This panel guards one half of the lower radiator opening on a mining truck.

From the truck's centre line and the ground:
- The steel frame's opening runs from the centre line to a post at 1,520, and from a cross bar at 1,980 to another at 3,065.
- The outer top corner, beyond 930 and above 2,860, belongs to a lamp panel.
- The other half of the grille meets this one on the centre line.
- The radiator's face is about 125 behind.

It has to:
- leave at least half of its area open to the fan's air;
- stop stones of 40 and larger;
- stand up to pressure washing and a boot.

300 a year, for left and right together.

Woven mesh would need a border frame. A sheet with its openings cut out is guard and frame in one, so I use 4.76 structural steel, laser-cut and welded by its edges to the bars and the post.

The openings are 97 x 34. The 34 stops a 40 stone, and the longer side keeps the number of cuts down. With bars of 11 between them there are 298 openings, about 0.98 m2 in a panel of 1.53 m2: 64% open.

The outline fills the frame's opening and steps round the lamp panel at 930 and 2,860. Cells that would run into that corner are left out, so the edge there stays solid. The outermost column is trimmed to leave a 10 border at the post. A 12 border on the centre line makes a 24 bar with the other half, where the two are welded together.

The sheet is flat and the same on both faces, so one cutting program makes left and right.

CAD program (CadQuery, mm):

```python
"""Lower grille, drawn lying flat: x runs out from the truck's centre line, y up from the ground."""

import cadquery as cq

T5 = 4.76
GRILLE_HALF = 1520
GRILLE_Z = (1980, 3065, 3165, 4200)
MESH, MESH_BAR = (108, 45), 11
LAMP_PANELS = [(1150, 4005), (930, 2860)]  # inner lower corners


def grid(xs, ys):
    return [(x, y) for x in xs for y in ys]


def grille_panel(z0, z1, corner):
    cells = grid(range(12, GRILLE_HALF - MESH[0] + MESH_BAR, MESH[0]), range(z0 + 12, z1 - MESH[1] + 1, MESH[1]))
    panel = cq.Workplane("XY").polyline(
        [(0, z0), (GRILLE_HALF, z0), (GRILLE_HALF, corner[1]), corner, (corner[0], z1), (0, z1)]
    ).close()
    for x, z in cells:
        if x + MESH[0] <= corner[0] or z + MESH[1] <= corner[1]:
            width = min(MESH[0] - MESH_BAR, GRILLE_HALF - 10 - x)
            panel = panel.moveTo(x, z).rect(width, MESH[1] - MESH_BAR, centered=False)
    return panel.extrude(T5)


result = grille_panel(*GRILLE_Z[:2], LAMP_PANELS[1])
```
